- Job: to keep tugs on a quadcopter's battery plug and video aerial away from their joints on the circuit boards.
- Datum: the axis of the upright rear post, 4 mm across and knurled. Forward is -y, and the craft's left is +x.
- A flat roof plate closes the post's top end. It is fitted last, and under it there is room for a part up to 7 mm high.
- Two battery leads, 2.2 mm over soft silicone, rise at (5.0, -15.2) and (5.0, -18.3). They are threaded before the plug is soldered on.
- The aerial's cable, 1.1 mm thick, runs fore and aft at x = -2.9 just under the roof, between y = -20.3 and -15.1.
- No tools or screws for fitting.
- 3,000 a year, and light.

The post is firm and close by, so the holder is a soft ring with a tongue that reaches 20.3 mm forward to the wires. TPU lets it grip everything by stretch: the ring's bore is 3.7 mm on the 4 mm post, and the two eyes are 2.0 mm on 2.2 mm leads.

The aerial's cable lies in an open groove, 1.0 mm wide and 1.3 deep, in the top face. The holder sits against the roof, so the roof becomes the groove's lid and the cable can be laid in from above.

The part is 6 mm high, and its mould parts at mid-height. The ear with the eyes lies in the lower 3 mm and the cable's saddle in the upper 3 mm, so neither needs a slide. A long slot through the tongue leaves side walls of 1.3 mm behind the eyes and the groove. That saves weight and shortens the cooling.

The model, in CadQuery:

```python
"""Lead holder."""

import cadquery as cq

POST_D = 4.0
REAR_POST_Y = 34.5
CLIP_D = 7.2
CLIP_GRIP = 0.3
HOLDER_H, HOLDER_WALL, HOLDER_W, HOLDER_Y, HOLDER_SLOT = 6.0, 1.1, 4.6, 14.2, (15.4, 2.0)
EYES, EYE_D = [(5.0, 19.3), (5.0, 16.2)], 2.0  # plus, minus
COAX_X, COAX_GROOVE = -2.9, (1.0, 5.2, 1.3)

# The ring is on the rear post's axis; the ear lies in the lower half, and the coax's saddle in the upper
end, half, eyes = HOLDER_Y - REAR_POST_Y, HOLDER_H / 2, [(x, y - REAR_POST_Y) for x, y in EYES]
(eye_x, rear_eye), (_, front_eye), boss = *eyes, EYE_D / 2 + HOLDER_WALL
groove_w, groove_l, groove_h = COAX_GROOVE

plan = (
    cq.Workplane("XY")
    .circle(CLIP_D / 2)
    .extrude(HOLDER_H)
    .union(cq.Workplane("XY", origin=(0, end / 2, 0)).rect(HOLDER_W, -end).extrude(HOLDER_H))
    .edges("|Z")
    .edges(cq.selectors.BoxSelector((-HOLDER_W, -CLIP_D / 2, 0), (HOLDER_W, -CLIP_D / 4, HOLDER_H)))
    .fillet(HOLDER_WALL / 2)
)

ear = (
    cq.Workplane("XY", origin=(0, end, 0))
    .box(eye_x + boss, rear_eye + boss - end, half, centered=False)
    .edges("|Z and >X and <Y")
    .fillet(front_eye - end)
    .edges("|Z and >X and >Y")
    .fillet(boss)
)

saddle_w = groove_w / 2 + HOLDER_WALL - COAX_X
saddle = cq.Workplane("XY", origin=(-saddle_w, end, half)).box(saddle_w, groove_l, half, centered=False)
groove = cq.Workplane("XY", origin=(COAX_X - groove_w / 2, end, HOLDER_H - groove_h)).box(
    groove_w, groove_l, groove_h, centered=False
)

openings = (
    cq.Workplane("XY")
    .circle((POST_D - CLIP_GRIP) / 2)
    .extrude(HOLDER_H)
    .union(
        cq.Workplane("XY")
        .center(0, end + (HOLDER_W - HOLDER_SLOT[1] + HOLDER_SLOT[0]) / 2)
        .slot2D(*HOLDER_SLOT, angle=90)
        .extrude(HOLDER_H)
    )
    .union(cq.Workplane("XY").pushPoints(eyes).circle(EYE_D / 2).extrude(HOLDER_H))
)

result = plan.union(ear).union(saddle).cut(groove).cut(openings)
```
